At each end of the robot a plastic nose cover needs something solid to be screwed to at its rear corners. This is that piece, one per corner, so 600 a year.

It stands on a steel shelf, to which it's welded, and lies against the cover's upright inner flank. Measure forward from the upright upper part of the cover's rear edge, with its line carried down to the shelf, and from the shelf up. Lower than about 100 mm up, the edge itself slopes away to the rear. Two M6 screws come through the flank from outside: one 36 mm forward and 101 up, the other 10 forward and 22 up. Nobody can reach behind them once the cover is on.

A steel bar under the cover's roof rests on the piece, 9 to 15 mm forward and 116 up, and stops 1 mm short of the flank. If someone steps on the nose, about 1 kN comes down there. Forward there's 65 mm of free space, but nothing may stick out behind that upright line at any height, as the deck's end moves up and down close behind it.

The screws go in blind, so the threads have to be in the piece itself. I take 6 mm S235, which gives an M6 six full turns without nuts or inserts.

It is a flat upright plate, 57 long and 116 high. The height puts its top edge under the roof bar. The 6 mm bar covers 5 mm of the edge's thickness, so 1 kN on 30 mm² gives 33 MPa. The length covers both screws, with about 19 mm of metal ahead of the front one, and the rear edge stops 1 mm ahead of the upright line.

The threads go right through and the plate has no folds. Turned over, the same piece serves left and right, so there is one part to cut. The upper corners are rounded to 8 mm, and the bottom corners stay square for the weld to the shelf. It is laser-cut, tapped, and coated together with the end frame.

The part in FreeCAD (millimetres):

```python
"""Nose cheek.

Drawn flat: x runs rearward from the plate's front edge, and y is the height over the floor, with the shelf's top at 194.
NOSE_SCREWS and CHEEK give places along the robot, where the upright part of the cover's rear edge is at -566 and forward is negative.
The flank tapers by 4 degrees, and the screws' places are set out along it.
"""

import math
import FreeCAD as App
import Part
from FreeCAD import Vector

NOSE_TAPER = 4
NOSE_SCREWS = [(-602, 295), (-576, 216)]
END_T = 4
SHELF_Z = 190
SHELF_TOP = SHELF_Z + END_T
CHEEK = (-624, -567, 310)
TAPPED_T = 6


def cos(a):
    return math.cos(math.radians(a))


CHEEK_HOLES = [((y - CHEEK[0]) / cos(NOSE_TAPER), z) for y, z in NOSE_SCREWS]


def make_nose_cheek():
    run = CHEEK[1] - CHEEK[0]
    plate = Part.makeBox(run, CHEEK[2] - SHELF_TOP, TAPPED_T, Vector(0, SHELF_TOP, 0))
    top_corners = [
        e for e in plate.Edges
        if abs(e.BoundBox.ZLength - TAPPED_T) < 0.01 and abs(e.CenterOfMass.y - CHEEK[2]) < 0.01
    ]
    plate = plate.makeFillet(8, top_corners)
    holes = [Part.makeCylinder(6 / 2, TAPPED_T + 2, Vector(x, y, -1)) for x, y in CHEEK_HOLES]
    return plate.cut(holes)


result = make_nose_cheek()
Part.show(result)
```
